The electronics and valve actuator of a gas flow controller stand in a housing that is open on its left. This part closes it. Coordinates in mm: x right from the flow axis, y downstream from the case's middle, z up from the panel.

- Housing: ends at y ±32, top at z 126, upper corners of 4 radius. Its edge lies at x 7.8, its lower seam at z 46.7.
- Fixing points: M2.5 threaded bosses, faces at x 0, at (y, z) = (−26, 52) and (26, 118).
- Connector bracket in the roof: 34.4 long, centred on y −9.5, reaching left to x −5.75.
- Zero trimmer: faces left at y −17.3, z 66.9. Technicians turn it with the cover on; the blade must miss the 150 V circuit.
- Actuator nut: 20 across, centred on y 18, top at z 113.3.
- Room: left to x −17.
- Load: 50 N sideways at the top.
- 4,000 a year.

Besides closing the case, the cover has to reach two bosses deep inside it and guide a screwdriver past live parts. Die-cast zinc forms those tubes with the walls in one shot, and 4,000 a year justifies the die.

It is a tray with 1.5 mm walls: the left side, both ends and the roof. 

Three tubes run 12.5 mm inward to x 0. Two stand on the housing's bosses and take the screws. The upper one carries a nearby push to the housing; the opposite top corner is to be tested. The third leads to the zero trimmer. Its hole narrows from 3.6 mm outside to 2.9 mm, so the blade is steered to the screw and kept off the 150 V circuit.

The tubes have 1.5° of draft and the outside 0.5°, so the die opens sideways without slides. A roof notch clears the bracket, and 0.2 mm at the long seam and under the foot lets the cover seat on its bosses. With its right-hand ends at z 46.7, the foot would lie level with the housing's lower seam, and paint or casting error could hold the cover off the bosses. So the whole foot is 0.2 mm higher and starts at z 46.9.

CAD program (CadQuery, mm):

```python
"""Cover."""

from math import radians, sin, tan
import cadquery as cq

BODY_L = 64
BODY_H = 29
M2_5_CLEAR = 2.9
M2_5_HEAD = 5.6
CASE_W, CASE_H, CASE_TOP_R, CASE_EDGE_R = 28, 126, 4, 0.7
WALL, DRAFT, CORE_DRAFT, BOSS_R = 1.5, 0.5, 1.5, 0.5
SEAM_X, SEAM_Z, SEAM_GAP = 7.8, 46.7, 0.2
SKIRT_Z = 1
COVER_SCREWS = [(-26, 52), (26, 118)]
COVER_BOSS_D = 5
PLUG_X, PLUG_Y = 0.5, -9.5
BRACKET_L = 34.4
PLUG_W = 12.5
BOARD_Z = 87.5
ZERO_TRIMMER, ZERO_SCREW = (9, -20), (-1.2, -0.65)
ZERO_GUIDE = (PLUG_Y - ZERO_TRIMMER[0] - ZERO_SCREW[0], BOARD_Z + ZERO_TRIMMER[1] + ZERO_SCREW[1])


def countersink(d, y, z):
    return cq.Solid.makeCone(d / 2, 0, d / 2, cq.Vector(-CASE_W / 2, y, z), cq.Vector(1, 0, 0))


def case_form(inset=0):
    """The case on the cover's side of the seam as one solid, drafted from the seam; with an inset, the room within."""
    form = (
        cq.Workplane("ZY", origin=(SEAM_X, 0, (SKIRT_Z + CASE_H - inset) / 2))
        .rect(CASE_H - SKIRT_Z - inset, BODY_L - 2 * inset)
        .extrude(CASE_W / 2 + SEAM_X - inset, taper=DRAFT)
    )
    form = form.faces("<X").edges(">Z").fillet(CASE_TOP_R - inset)
    return (
        form.faces().filter(lambda face: abs(face.normalAt().y) > 0.9)
        .edges()
        .filter(lambda edge: edge.Center().z > BODY_H and abs(edge.Center().x - SEAM_X) > 0.1)
        .fillet(CASE_EDGE_R)
    )


def foot_z(x):
    """Height of the cover's drafted foot, which clears the housing's lower seam."""
    return SEAM_Z + SEAM_GAP + (SEAM_X - x) * tan(radians(DRAFT))


tubes = [*COVER_SCREWS, ZERO_GUIDE]  # the last guides a blade to the zero trimmer
seam = SEAM_X - SEAM_GAP
cover_side = (
    cq.Workplane("XZ")
    .polyline([(-CASE_W, foot_z(-CASE_W)), (seam, foot_z(seam)), (seam, 2 * CASE_H), (-CASE_W, 2 * CASE_H)])
    .close()
    .extrude(BODY_L, both=True)
)
cover = case_form().intersect(cover_side).cut(case_form(WALL))

notch = (  # notch for the plug's bracket
    cq.Workplane("YZ", origin=(PLUG_X - PLUG_W / 2 - SEAM_GAP, PLUG_Y, CASE_H))
    .rect(BRACKET_L + SEAM_GAP, 4 * WALL)
    .extrude(CASE_W, taper=-DRAFT)
)
cover = cover.cut(notch)

boss_l = CASE_W / 2 - WALL / 2  # rooted in the middle of the wall
for y, z in tubes:
    cover = cover.union(cq.Solid.makeCone(
        COVER_BOSS_D / 2, COVER_BOSS_D / 2 + boss_l * tan(radians(CORE_DRAFT)), boss_l,
        cq.Vector(0, y, z), cq.Vector(-1, 0, 0),
    ))
cover = (
    cover.edges("%CIRCLE")
    .filter(lambda edge: abs(edge.Center().x + CASE_W / 2 - WALL) < 0.01)
    .fillet(BOSS_R)
)

for y, z in tubes:  # cored holes
    cover = cover.cut(cq.Solid.makeCone(
        M2_5_CLEAR / 2, M2_5_CLEAR / 2 + CASE_W / 2 * sin(radians(CORE_DRAFT)), CASE_W / 2,
        cq.Vector(0, y, z), cq.Vector(-1, 0, 0),
    ))
for y, z in COVER_SCREWS:
    cover = cover.cut(countersink(M2_5_HEAD, y, z))

result = cover
```
